- Middle shaft in the gear train of a conveyor drum motor: it carries one wheel and drives the next.
- Datum z = 0: running face of the first thrust washer. The second washer's is at 16.5. The shaft has 0.15 mm of play each way.
- Needle bearings 6 x 10 x 8, without inner rings: z = -8.75 to -0.75 and 17.25 to 25.25.
- Wheel carried: 6.5 mm bore with a keyway 2 mm wide and 1 mm deep, z = 9.35 to 16.35.
- Wheel driven: 46 spur teeth, module 0.6, shift -0.3, z = 0.65 to 8.65, axis 17.7 mm away, with the same play.
- Load: 1.02 Nm at 718 rpm, 2.65 Nm at a start, both directions; 52 N along the axis.
- Life: 20,000 hours in oil.
- Gear teeth can't be finished once hardened.
- Yearly need: 3,000.

A centre distance of 17.7 mm at module 0.6 leaves 13 teeth for the pinion. A shift of +0.3 matches the wheel's -0.3 and keeps so few teeth from being undercut.

The needles run directly on the shaft, so it needs hard journals as well as hard teeth. I cut both in one piece of 16MnCr5: turned, hobbed, case hardened, then ground on journals and wheel seat. At rated load the tooth force is 1.02 Nm / 3.9 mm = 262 N. Over 8 mm of shared width, with a form factor of about 0.35, that is 156 MPa at the root. A start brings about 400 MPa, which calls for the hard case.

The diameters step down from the teeth: root circle 6.66 mm, wheel seat 6.51, journals 6. The hob therefore runs out over seat and journal without marking them, and the wheel slides over the journal to its press fit. A closed keyway backs up that fit.

The teeth are 9.2 mm long and cover the driven wheel's full width wherever the end play puts it.

The part in CadQuery (millimetres):

```python
"""Intermediate pinion. Here z = 0 is the shaft's end, which lies at z = -8.85 in the brief, midway in the end play."""

from math import acos, cos, degrees, hypot, pi, radians, sin, tan
import cadquery as cq

EDGE = 0.3
HOUSING_L = 24.5
WHEEL_PRESS = 0.01
END_PLAY = 0.15
CHAMFER = 0.5
LAY_NEEDLE_BORE = 6
MIDDLE_KEY_W, MIDDLE_KEY_L, MIDDLE_KEY_SHAFT = 2, 6, 1.2
LAY_JOURNAL_L = 9
COLLAR_L = 2
MIDDLE_WHEEL_W = 7
MIDDLE_PINION_MODULE, MIDDLE_PINION_TEETH, MIDDLE_PINION_SHIFT, MIDDLE_PINION_W = 0.6, 13, 0.3, 9.2
BACKLASH = 0.03
MIDDLE_SEAT = 6.5
GEAR_PAD = 20.5

PITCH_R = MIDDLE_PINION_MODULE * MIDDLE_PINION_TEETH / 2
TIP_D = 2 * (PITCH_R + MIDDLE_PINION_MODULE * (1 + MIDDLE_PINION_SHIFT))


def polar(r, angle):
    return r * cos(radians(angle)), r * sin(radians(angle))


HUB_AT = HOUSING_L + COLLAR_L
PAD_AT = HUB_AT + GEAR_PAD
MIDDLE_WHEEL_AT = PAD_AT + END_PLAY + MIDDLE_PINION_W
MIDDLE_AT = PAD_AT + END_PLAY - LAY_JOURNAL_L
LAY_END = MIDDLE_WHEEL_AT + MIDDLE_WHEEL_W + LAY_JOURNAL_L
MIDDLE_KEY_AT = MIDDLE_WHEEL_AT - MIDDLE_AT + MIDDLE_WHEEL_W / 2


def half_section(*points):
    """The half section of a round piece, from (diameter, z) corners."""
    return cq.Workplane("XZ").polyline([(d / 2, z) for d, z in points]).close()


def steps(start, *lengths, edge=CHAMFER):
    """Corners of a stepped shaft from start, each step (diameter, where it ends). Edges are chamfered; steps too low for a shoulder are cones."""
    def corner(d, beside, z, way):
        size = min(edge, round((d - beside) / 8, 1))
        return [(d, z)] if d < beside else [(d, z + way * CHAMFER)] if d - beside < 1 else [(d - 2 * size, z), (d, z + way * size)]

    points, sizes = [], [0, *(d for d, _ in lengths), 0]
    for before, (d, end), after in zip(sizes, lengths, sizes[2:]):
        points += corner(d, before, start, 1) + corner(d, after, end, -1)[::-1]
        start = end
    return points


def shaft_section(points):
    return half_section((0, points[0][1]), *points, (0, points[-1][1]))


def tooth_flanks():
    """The rising and falling involute of each tooth, the first on +x."""
    m, teeth, shift, r, alpha = MIDDLE_PINION_MODULE, MIDDLE_PINION_TEETH, MIDDLE_PINION_SHIFT, PITCH_R, radians(20)
    root, tip = r + m * (shift - 1.25), r + m * (shift + 1.1)
    base = r * cos(alpha)
    half = (pi / 2 + 2 * shift * tan(alpha)) / teeth - BACKLASH / (2 * r) + tan(alpha) - alpha
    radii = [root + (tip - root) * k / 5 for k in range(6)]
    flank = [(s, degrees(half - tan(a := acos(min(base / s, 1))) + a)) for s in radii]
    turns = [360 * k / teeth for k in range(teeth)]
    return [[polar(s, turn + side * a) for s, a in flank[::-side]] for turn in turns for side in (-1, 1)]


def make_teeth():
    flanks = tooth_flanks()
    outline = cq.Workplane("XY").moveTo(*flanks[0][0])
    for flank, following in zip(flanks, flanks[1:] + flanks[:1]):
        outline = outline.spline(flank[1:], includeCurrent=True).radiusArc(following[0], -hypot(*flank[-1]))
    return outline.close().extrude(MIDDLE_PINION_W)


def make_gaps():
    """What the hob takes from a blank."""
    return cq.Workplane("XY").circle(TIP_D).extrude(MIDDLE_PINION_W).cut(make_teeth())


MIDDLE_OUTSIDE = steps(
    0, (LAY_NEEDLE_BORE, LAY_JOURNAL_L), (TIP_D, MIDDLE_WHEEL_AT - MIDDLE_AT),
    (MIDDLE_SEAT + WHEEL_PRESS, MIDDLE_WHEEL_AT + MIDDLE_WHEEL_W - MIDDLE_AT), (LAY_NEEDLE_BORE, LAY_END - MIDDLE_AT), edge=EDGE)

shaft = shaft_section(MIDDLE_OUTSIDE).revolve(360, (0, 0, 0), (0, 1, 0))
shaft = shaft.cut(make_gaps().translate((0, 0, LAY_JOURNAL_L)))

keyway = (
    cq.Workplane("YZ", origin=(MIDDLE_SEAT / 2 - MIDDLE_KEY_SHAFT, 0, MIDDLE_KEY_AT))
    .slot2D(MIDDLE_KEY_L, MIDDLE_KEY_W, 90)
    .extrude(MIDDLE_KEY_W)
)

result = shaft.cut(keyway)
```
